- A compressor shakes its discharge pipe about 48 times a second. This part ties the pipe to the condenser, so that the shaking doesn't work on the brazed joint further along.
- Datum: midway between two 4.1 rivet holes in the condenser's end-plate lip. They lie 12 above and 12 below it. x runs away from the fins, y square off the lip.
- The lip is flat from x -8 to +7.
- The pipe is upright, 12 across, with its axis at x 66.3, y 68. It can reach 108 °C.
- A bought P-clip, 12 wide, grips it. The clip's seat faces the lip at y 61.4, and its M4 screw stands at x 51.3.
- The bent pipe's place varies by up to 2 along x.
- Moving outdoor air, -30 to +55 °C.
- 2,000 units a year, one in each.

The stay bridges 61 from lip to clip and must be stiff, or the pipe would simply shake it too. I make it 40 wide from 2 mm galvanised steel. At 2,000 a year it is laser cut and bent, with no die.

It has three flats. The foot lies on the lip and takes two 4 mm rivets, 24 apart, through 4.5 holes. A steep web climbs 59 over 25 of width. The pad then runs parallel to the lip, and its outer face lies at y 61.4, level with the clip's seat, so tightening the screw doesn't pull the pipe aside.

The screw's slot is 9 x 5, lying along x. That gives the M4 screw 2.5 either way, enough for the pipe's scatter of 2. Steel takes the pipe's heat without softening, and the zinc is enough against the weather.

CAD program (OpenSCAD, mm):

```openscad
// Hot gas stay. It holds the hot gas pipe to the condenser, so that the pipe's shaking stays out of the header's joint.
// The brief's datum lies at x 305.7, y 72, z 0; z runs along the pipe.

$fn = 96;
eps = 0.01;

T_HEAVY = 2;
CLEAR = 4.5;
FIT_SLOT = [9, 5];  // length along x and width; it takes up the pipe's scatter
COIL_DEPTH = 72;
FINS = [2.1, 42, 7];  // the evaporator's pitch, fins in a pack and packs along the tubes; the condenser's fins fill the same length
FIN_L = FINS[0] * FINS[1] * FINS[2];
X_COIL = -14;
X_LIP_RIVET = X_COIL + FIN_L / 2 + 11;
Y_COND = 465;
HOT_GAS = 12;
HOT_GAS_RISE = [372, 325];
HOT_GAS_STAY = [298, 318, 343, 370];
HOT_GAS_STAY_W = 40;
STAY_RIVETS = [-12, 12];
CLIP_RING = 0.6;
CLIP_SCREW = 9;

pad = Y_COND - HOT_GAS_RISE.y - HOT_GAS / 2 - CLIP_RING - T_HEAVY;

function heading(a, b) = atan2(b.y - a.y, b.x - a.x);
function polar(r, angle) = r * [cos(angle), sin(angle)];

// Arc at corner b, on the face that lies d to the left of the points.
function bend(a, b, c, t, radius, d) =
    let (
        way = heading(a, b),
        turn = heading(b, c) - way,
        side = sign(turn),
        r = radius + (side > 0 ? t : 0),
        centre = b - polar(r * tan(abs(turn) / 2), way) + polar(r, way + side * 90),
        steps = ceil($fn * abs(turn) / 360)
    )
    [for (i = [0:steps]) centre + polar(r - side * d, way - side * 90 + turn * i / steps)];

// Straights along the points, with an arc at each corner.
function bent_line(points, t, radius, d) =
    let (n = len(points))
    [
        points[0] + polar(d, heading(points[0], points[1]) + 90),
        for (i = [1:n - 2]) each bend(points[i - 1], points[i], points[i + 1], t, radius, d),
        points[n - 1] + polar(d, heading(points[n - 2], points[n - 1]) + 90)
    ];

// Section of a folded sheet: the points follow one face, and the metal lies to their left.
module folded(points, t, radius) {
    near = bent_line(points, t, radius, 0);
    far = bent_line(points, t, radius, t);
    polygon(concat(near, [for (i = [len(far) - 1:-1:0]) far[i]]));
}

// Round cutter through a sheet whose lower face is at y.
module hole(d, x, y, z = 0) {
    translate([x, y - eps, z])
        rotate([-90, 0, 0])
            cylinder(h = T_HEAVY + 2 * eps, d = d);
}

module slot(size, x, y) {
    hull()
        for (side = [-1, 1])
            hole(size[1], x + side * (size[0] - size[1]) / 2, y);
}

module stay() {
    ys = [COIL_DEPTH, COIL_DEPTH, pad, pad];
    difference() {
        linear_extrude(height = HOT_GAS_STAY_W, center = true)
            folded([for (i = [0:3]) [HOT_GAS_STAY[i], ys[i]]], T_HEAVY, T_HEAVY);
        for (z = STAY_RIVETS)
            hole(CLEAR, X_LIP_RIVET, COIL_DEPTH, z);
        slot(FIT_SLOT, HOT_GAS_RISE.x - HOT_GAS / 2 - CLIP_SCREW, pad);
    }
}

stay();
```
